Robot forearm. Datum: its rear flange face; X runs along the roll axis.
- Rear: a reducer ring, 124 mm across, with a 70 mm spigot and eight M5 threads on 108 mm. Screws go in from the front. The spigot is 3 mm long; ahead of it, in the same bore, lie a cable sleeve's 3 mm flange and a 2 mm O-ring, squeezed to 1.6 mm.
- Wrist: tilts about a cross axis at X 499. It is 78 mm wide, with a 45 mm radius behind the axis.
- One side: the tilt reducer, pilot 62, flange 79 mm, eight M4 on 71 mm. Its flange seats 53 mm from the middle. Other side: a bearing of 72 mm outside, 43 to 52 mm from the middle.
- Two motors, 60 mm square and 100 mm long, lie across at X 324 and 399, one from each side. Each hangs on a plate that seats 53 mm from the middle, with two M5 screws 76 mm apart and 8 mm ahead of the motor's axis. Belts run outside them to the cross axis, under covers 140 mm apart.
- An 11 mm cable bundle comes in along the axis.
- The inside is purged with clean air and kept over the paint booth's pressure (Ex p). The air leaves a diffuser in the fork, on the tilt reducer's side, whose clip has one M5 screw at X 442.
- Load: up to 600 N m of bending at the flange. Keep it light.
- IP54. 300 a year, three-axis mills.

A light, hollow body with seats on three sides asks for a cored casting. At this volume I choose sand-cast A356, milled from the rear and both flanks.

Behind the motors it is a tube about 82 mm wide with 6 mm walls. Taken as a round tube it has 25,400 mm³, so even the full 600 N m gives only 24 MPa. It widens into a fork, 104 mm high and 140 mm over its cover faces, whose hollow root takes both motors. The fork's gap is 84 mm, which leaves the wrist 3 mm a side, and its throat lies 9 mm behind the wrist's back.

The rear flange is 12 mm thick, and 10 mm under the screws. Eight ribs tie it to the tube, and the screws stand between them in milled seats. Ahead of those seats the tube's wall runs within 10 mm of the screws' axes, too close for the head of a torque wrench, so they need an offset key. Two shallow flutes run along the flanks; inside, the core is set back to keep 5.5 mm of wall behind them.

The part in CadQuery (millimetres):

```python
"""Forearm. The rear flange face, the brief's datum, lies at X 133 here, so each X is 133 more than in the brief."""

import math
import cadquery as cq

FOREARM_LENGTH = 632
STOCK = 3
WALL = 6
PRINT = 25
LEAD = 0.5
SLIDE = 0.02
CORD_GAP = 1.6
DRAFT = math.tan(math.radians(1.5))
PITCH = {3: 0.5, 4: 0.7, 5: 0.8}
CLEAR = {3: 3.4, 4: 4.5, 5: 5.5}
CENTRE = ((0, 0),)
J4_RING_D = 124
J4_OUTPUT_X = 133
J4_OUTPUT_PCD = 108
J4_SPIGOT = 70
FOREARM_FLANGE_T, FORK_ROOT, FORK_R, FORK_HALF, FORK_GAP, FORK_THROAT, RAMP_FROM, RAMP_Z = 10, 462, 52, 70, 42, 578, 540, 30
FOREARM_ROWS = ((138, 45, 45, 41), (172, 45, 45, 37), (206, 45, 45, 33), (243, 44, 44, 30), (280, 43, 43, 28), (315, 42, 42, 26), (350, 41, 42, 25), (385, 44, 44, 22), (420, 56, 48, 15), (465, 66, 50, 8))  # x, half width, half height, corner
FLUTE_X, FLUTE_W, FLUTE_DEPTH = (235, 385), 22, 2
FLANGE_BACK_STOCK = 2
BACK_SEAT_D = 36
BACK_SEAT_R = 66.5
BELT_FLOOR = 53
J5_CENTRES = 175
J6_CENTRES = 100
J5_FLANGE_D = 79
J5_PILOT = 62
J5_CASE_PCD = 71
SUPPORT_BEARING = (55, 72, 9)
MOTOR_PLATE_EARS = 76
MOTOR_PLATE_EAR_U = 8
DIFFUSER_X = 575
DIFFUSER_CLIP_Z = -15
WAYS = {"+X": (1, 0, 0), "-X": (-1, 0, 0), "+Y": (0, 1, 0), "-Y": (0, -1, 0), "+Z": (0, 0, 1), "-Z": (0, 0, -1)}
POINT = math.tan(math.radians(20))


def facing(way, x=0, y=0, z=0):
    """The plane through a point that looks along an axis."""
    return cq.Plane((x, y, z), WAYS["+Y" if "X" in way else "+X"], WAYS[way])


def polar(r, degrees):
    return r * math.cos(math.radians(degrees)), r * math.sin(math.radians(degrees))


def bolt_circle(pcd, count):
    return [polar(pcd / 2, 180 / count + 360 * k / count) for k in range(count)]


def corners(w, h, x=0, y=0):
    return [(x + i * w / 2, y + j * h / 2) for i, j in ((1, -1), (1, 1), (-1, 1), (-1, -1))]


def oblong(w, h, r, x=0, y=0):
    return [(u, v, r) for u, v in corners(w - 2 * r, h - 2 * r, x, y)]


def outline(plane, circles, grow=0):
    """The closed line of arcs and tangents laid anticlockwise round circles (u, v, r)."""
    circles = [(u, v, r + grow) for u, v, r in circles]
    normals = [
        math.degrees(math.atan2(vb - va, ub - ua) - math.acos((ra - rb) / math.hypot(ub - ua, vb - va)))
        for (ua, va, ra), (ub, vb, rb) in zip(circles, circles[1:] + circles[:1])
    ]
    arcs = []
    for k, (u, v, r) in enumerate(circles):
        come = normals[k - 1]
        wrap = (normals[k] - come) % 360
        turns = [polar(r, come + wrap * f) for f in (0, 0.5, 1)]
        arcs.append([(u + du, v + dv) for du, dv in turns])
    line = cq.Workplane(plane).moveTo(*arcs[0][0])
    for arc, after in zip(arcs, arcs[1:] + arcs[:1]):
        line = line.threePointArc(arc[1], arc[2]).lineTo(*after[0])
    return line.close()


def lofted(sections, ruled=False):
    """A solid through (plane, circles, grow) sections."""
    return cq.Workplane(obj=cq.Solid.makeLoft([outline(*section).val() for section in sections], ruled))


def prism(plane, circles, height, grow=0):
    return outline(plane, circles, grow).extrude(height)


def turned(plane, profile, spots=CENTRE):
    """A (radius, height) profile revolved about the plane's normal at each spot."""
    tool = cq.Workplane("XZ").polyline(profile).close().revolve(360, (0, 0, 0), (0, 1, 0)).val()
    return cq.Workplane(plane).pushPoints(spots).eachpoint(lambda at: tool.moved(at), True)


def rods(d, start, end, plane, spots=CENTRE):
    return cq.Workplane(plane).workplane(offset=start).pushPoints(spots).circle(d / 2).extrude(end - start)


def bridge(x, y, height):
    """A cast loop for a cable tie. Its deck runs along X."""
    loop = prism(facing("-Z", x, y, 3.5), oblong(40, height, 6, 0, -height / 2), 7)
    return loop.cut(prism(facing("-Z", x, y, 4), oblong(20, 12, 3, 0, -13), 8))


def bore(face, d, depth):
    """A seat with a lead at its mouth."""
    r = d / 2
    return turned(face, [(0, 0), (r + LEAD, 0), (r, -LEAD), (r, -depth), (0, -depth)])


def drill(face, spots, d, depth):
    r = d / 2
    return turned(face, [(0, 0), (r, 0), (r, -depth), (0, -depth - r * POINT)], spots)


def tap(face, spots, d, depth, spare=3):  # spare: pitches of plain hole under the thread
    r, core, deep = d / 2, (d - PITCH[d]) / 2, depth + spare * PITCH[d]
    return turned(face, [(0, 0), (r, 0), (r, -depth), (core, -depth), (core, -deep), (0, -deep - core * POINT)], spots)


def zero_mark(face, depth=1.5):
    """A flat-bottomed dimple; the two at a joint's seam stand side by side at its zero."""
    return rods(3, -depth, 0, face)


PLATE_SCREWS = [(MOTOR_PLATE_EAR_U, side * MOTOR_PLATE_EARS / 2) for side in (-1, 1)]


def on_j5(way, y, back=0):
    return facing(way, FOREARM_LENGTH - back, y)


FORK_PLAN = [(FORK_ROOT, 0, FORK_R), (FOREARM_LENGTH, 0, FORK_R)]
COVER_SCREWS = [*corners(90, 2 * FORK_R - 13, 540), (FORK_ROOT - FORK_R + 6, 0), (FOREARM_LENGTH + FORK_R - 6, 0)]
FORK_SIDES = (("-Y", -1, J5_CENTRES), ("+Y", 1, J6_CENTRES))


def forearm_tube(grow):
    sections = []
    for x, w, h, r in FOREARM_ROWS:
        lean = DRAFT * (h - r)
        half = [(w - r - lean, r - h, r), (w - r, 0, r), (w - r - lean, h - r, r)]
        sections.append((facing("+X", x), [*half, *((-u, v, r) for u, v, r in reversed(half))], grow))
    return lofted(sections)


def flutes(depth, grow=0):
    """What lies over the floors of the long shallow flutes in the tube's two flanks."""
    return prism(facing("-Y", y=FORK_HALF), [(x, 0, FLUTE_W / 2) for x in FLUTE_X], 2 * FORK_HALF, grow).cut(forearm_tube(-depth))


# body
collar = J4_OUTPUT_X + FOREARM_FLANGE_T + FLANGE_BACK_STOCK
ramp = [(RAMP_FROM - 19, FORK_R + 11), (FORK_THROAT - 1, RAMP_Z), (FORK_THROAT, 0), (FORK_THROAT - 1, -RAMP_Z), (RAMP_FROM - 19, -FORK_R - 11), (700, -FORK_R - 11), (700, FORK_R + 11)]
gap = [(FORK_GAP + 2, -76), (FORK_GAP, 0), (FORK_GAP + 2, 76), (-FORK_GAP - 2, 76), (-FORK_GAP, 0), (-FORK_GAP - 2, -76)]
throat = (
    cq.Workplane(facing("-Y", y=60)).polyline(ramp).close().extrude(120)
    .intersect(cq.Workplane(facing("+X", 500)).polyline(gap).close().extrude(220))
)
flange = (
    cq.Workplane(facing("+X", J4_OUTPUT_X))
    .circle(J4_RING_D / 2)
    .extrude(collar - J4_OUTPUT_X)
    .edges(">X")
    .fillet(2)
)
rib = lofted([(facing("+X", x), [(36, 0, 5), (reach, 0, 3.5)], 0) for x, reach in ((collar - 2, 57), (collar + 16, 51), (collar + 52, 40))], True)
ribs = cq.Workplane("XY")
for k in range(8):
    ribs.add(rib.rotate((0, 0, 0), (1, 0, 0), 45 * k))

body = (
    prism(facing("-Y", y=FORK_HALF), FORK_PLAN, 2 * FORK_HALF)
    .union(forearm_tube(0))
    .cut(flutes(FLUTE_DEPTH))
    .cut(throat)
    .union(flange)
    .union(ribs)
)

# room
inside, out = FORK_R - WALL, FORK_HALF + PRINT
room = (
    forearm_tube(-WALL)
    .cut(flutes(WALL + 1.5, 4))
    .cut(rods(J4_RING_D, 0, 14, facing("+X", J4_OUTPUT_X)))
    .union(rods(56, -40, 20, facing("+X", J4_OUTPUT_X)))
    .union(prism(facing("-Y", y=out), [(560, 24, 8), (538, inside - 10, 10), (FORK_ROOT, 0, inside), (538, 10 - inside, 10), (560, -24, 8)], 2 * out))
)
for way, side, centres in FORK_SIDES:
    floor = facing(way, y=side * (BELT_FLOOR + STOCK))
    room = (
        room.union(prism(floor, [(530, 0, 42), (FOREARM_LENGTH, 0, 38)], out - BELT_FLOOR - STOCK))
        .union(rods(54, -16, 1, floor, [(FOREARM_LENGTH, 0)]))
        .cut(rods(12, -18, PRINT + 1, facing(way, y=side * FORK_HALF), COVER_SCREWS))
    )
    for u, v in PLATE_SCREWS:
        room = room.cut(prism(on_j5(way, side * (BELT_FLOOR - 1), centres), [(u, v, 6.5), (u, v * 1.3, 7)], -14))
    room = room.cut(rods(12, -2, STOCK, on_j5(way, side * BELT_FLOOR, centres), PLATE_SCREWS))
room = room.cut(bridge(372, 8, 45))

seats = rods(BACK_SEAT_D, 0, 2 * FLANGE_BACK_STOCK, facing("+X", J4_OUTPUT_X + FOREARM_FLANGE_T), bolt_circle(2 * BACK_SEAT_R, 8))

# machined features
cuts = cq.Workplane("XY")
for way, side, centres in FORK_SIDES:
    rim, plate = facing(way, y=side * FORK_HALF), on_j5(way, side * BELT_FLOOR, centres)
    # reducer well
    cuts.add(rods(J5_FLANGE_D + 2, BELT_FLOOR - FORK_HALF, 0, on_j5(way, side * FORK_HALF)))
    # J5 bore
    cuts.add(bore(on_j5(way, side * BELT_FLOOR), SUPPORT_BEARING[1] + SLIDE if side > 0 else J5_PILOT, 14))
    # motor plate seats and threads
    cuts.add(rods(18, 0, FORK_HALF - BELT_FLOOR + 1, plate, PLATE_SCREWS))
    cuts.add(tap(plate, PLATE_SCREWS, 5, 10))
    # cover threads
    cuts.add(tap(rim, COVER_SCREWS, 3, 8))

# J5 case threads
cuts.add(tap(on_j5("-Y", -BELT_FLOOR), bolt_circle(J5_CASE_PCD, 8), 4, 13))
# J4 pilot
cuts.add(bore(facing("-X", J4_OUTPUT_X), J4_SPIGOT, 6 + CORD_GAP))
# flange holes
cuts.add(drill(facing("-X", J4_OUTPUT_X), bolt_circle(J4_OUTPUT_PCD, 8), CLEAR[5], FOREARM_FLANGE_T + FLANGE_BACK_STOCK + 1))
# zero marks
cuts.add(zero_mark(facing("+Z", J4_OUTPUT_X + 4, 0, J4_RING_D / 2)))
cuts.add(zero_mark(facing("+Z", FOREARM_LENGTH, -FORK_GAP - 7, FORK_R)))
# diffuser clip thread
cuts.add(tap(facing("-Y", DIFFUSER_X, -BELT_FLOOR - STOCK, DIFFUSER_CLIP_Z), CENTRE, 5, 9.5, 2))

result = body.cut(room).cut(seats).cut(cuts)
```
